This is the visible left side of a drinks cabinet, including its rounded rear corner. 100 a year.

Datum: cabinet centre on the floor; x to the left, y to the rear, z up.

- Outer faces: side x 565, rear y 475; corner radius 120, to match the worktop.
- Frame from z 36.5 to 900.5; worktop's underside at 903. Tapping screws of 4.2 come from inside the rails at x 500, y −190, 0 and 190, top and bottom. None of these may show on the side.
- Front edge: bonded to a strip at y −355 to −327; the next skin ends at y −343.
- Rear edge: a door begins at x 423. Its hinges have 4.2 screws that pass through this part and bite in a post behind it, at x 437, z 130.5, 166.5, 770.5 and 806.5.
- Recessed stop-button dish, 93 across, with four tapping screws on a 107 circle, at y −270, z 790.
- Reset button for a 22.3 hole at y −165, z 790.
- People lean on it and wipe it.

One sheet of 1.5 mm DC01 covers side and corner, so the only front seam is the one on the strip. The blank is laser-cut with all its holes, the corner is rolled to 120 outside, and the flanges are folded last.

The flanges, 80 deep at top and bottom, lie over the rails and take the hidden screws in 3.4 mm holes, 65 in from the face. They are 650 long. That stops them 30 mm before the curve, where a flange couldn't be rolled along with the corner, and 2 mm clear of the strip in front. Small reliefs at their ends keep the fold from tearing.

Past the corner the sheet runs flat for another 20 mm, to x 425. That gives the hinge leaves a flat seat and leaves the door 2 mm.

The dish gets a 94 mm hole for its 93 mm body. The outline is broken 0.3 on both sides, since hands meet these edges.

The model, in CadQuery:

```python
"""Left skin, drawn upside down: the origin lies at mid-height, 468.5 above the floor, and z points down. x and y are as in the brief."""

import cadquery as cq

COUNTER = 930  # counter above the floor
WIDTH, DEPTH, CORNER = 1130, 950, 120
TOP_T = 12
BACKER_T = 15
SKIN_T, SKIN_BOTTOM, SKIN_GAP = 1.5, 35, 1
EDGE_BREAK = 0.3  # brushed onto the cut edges that a hand meets, before bending and coating
BACKER_Z = COUNTER - TOP_T - BACKER_T
SKIN_TOP = BACKER_Z - SKIN_GAP
FLANGE_W = 80
REAR_FLAT = 20
SKIN_LAP, SIDE_FLANGE_L = 12, 650  # the front skin's straight ends, and the side skins' flanges
POST_X = 500
SIDE_HOLES = (-190, 0, 190)
PILOT = 3.4
PASS = 5
DOOR_GAP = 2
DOOR_X1 = WIDTH / 2 - CORNER - REAR_FLAT - DOOR_GAP
MID_Z = (SKIN_TOP + SKIN_BOTTOM) / 2
HINGE_SCREW_X = 13
HINGE_UP = 320
FRAME_LEAF_SCREWS = 36
SIDE_STOP, RESET_AT = (-270, 790), (-165, 790)  # y and z on the sides: a stop sunk in each near its front corner, the reset on the left
DISH_D = 90
DISH_T = 1.5
DISH_PCD = 107

SKIN_H = SKIN_TOP - SKIN_BOTTOM
FLAT_X, FLAT_Y = WIDTH / 2 - CORNER, DEPTH / 2 - CORNER
HINGE_X = DOOR_X1 + DOOR_GAP / 2
FRAME_LEAF_HOLES = [(HINGE_X + HINGE_SCREW_X, up + z / 2) for up in (-HINGE_UP, HINGE_UP) for z in (-FRAME_LEAF_SCREWS, FRAME_LEAF_SCREWS)]


def is_cut_face(face):
    """True for the narrow faces along the cut edges of the sheet."""
    return 2 * face.Area() <= SKIN_T * sum(edge.Length() for edge in face.Edges()) + 0.01


# upright sheet, bent round the rear corner
front_y = SKIN_LAP + SKIN_GAP - FLAT_Y
skin = (
    cq.Workplane("XY")
    .moveTo(FLAT_X - REAR_FLAT, DEPTH / 2)
    .lineTo(FLAT_X, DEPTH / 2)
    .tangentArcPoint((WIDTH / 2, FLAT_Y), relative=False)
    .lineTo(WIDTH / 2, front_y)
    .lineTo(WIDTH / 2 - SKIN_T, front_y)
    .lineTo(WIDTH / 2 - SKIN_T, FLAT_Y)
    .tangentArcPoint((FLAT_X, DEPTH / 2 - SKIN_T), relative=False)
    .lineTo(FLAT_X - REAR_FLAT, DEPTH / 2 - SKIN_T)
    .close()
    .extrude(SKIN_H / 2, both=True)
)

# reliefs
reliefs = (
    cq.Workplane("YZ", origin=(WIDTH / 2, 0, 0))
    .rarray(1, SKIN_H, 1, 2)
    .rect(SIDE_FLANGE_L + 4, 7 * SKIN_T)
    .extrude(2 * SKIN_T, both=True)
)

# top and bottom flanges, a U with its back in the skin
inside = (
    cq.Workplane("XY")
    .box(FLANGE_W, SIDE_FLANGE_L, SKIN_H - 2 * SKIN_T)
    .edges("|Y and >X")
    .fillet(SKIN_T)
    .translate((-SKIN_T, 0, 0))
)
channel = (
    cq.Workplane("XY")
    .box(FLANGE_W, SIDE_FLANGE_L, SKIN_H)
    .edges("|Y and >X")
    .fillet(2 * SKIN_T)
    .cut(inside)
    .translate(((WIDTH - FLANGE_W) / 2, 0, 0))
)
skin = skin.cut(reliefs).union(channel)

# break the outline and the slots on both sides of the sheet
skin = (
    skin.faces()
    .filter(is_cut_face)
    .edges()
    .filter(lambda edge: edge.Length() > SKIN_T + 0.01)
    .chamfer(EDGE_BREAK)
)

flange_holes = (
    cq.Workplane("XY")
    .pushPoints([(POST_X, y) for y in SIDE_HOLES])
    .circle(PILOT / 2)
    .extrude(SKIN_H, both=True)
)
hinge_holes = (
    cq.Workplane("XZ", origin=(0, DEPTH / 2, 0))
    .pushPoints(FRAME_LEAF_HOLES)
    .circle(PASS / 2)
    .extrude(2, both=True)
)

stop_at = (WIDTH / 2, SIDE_STOP[0], MID_Z - SIDE_STOP[1])
dish = cq.Workplane("YZ", origin=stop_at).circle(DISH_D / 2 + DISH_T + 0.5).extrude(2, both=True)
dish_holes = (
    cq.Workplane("YZ", origin=stop_at)
    .polarArray(DISH_PCD / 2, 45, 360, 4)
    .circle(PILOT / 2)
    .extrude(2, both=True)
)
reset = (
    cq.Workplane("YZ", origin=(WIDTH / 2, RESET_AT[0], MID_Z - RESET_AT[1]))
    .circle(22.3 / 2)
    .extrude(2, both=True)
)

result = skin.cut(flange_holes).cut(hinge_holes).cut(dish).cut(dish_holes).cut(reset)
```
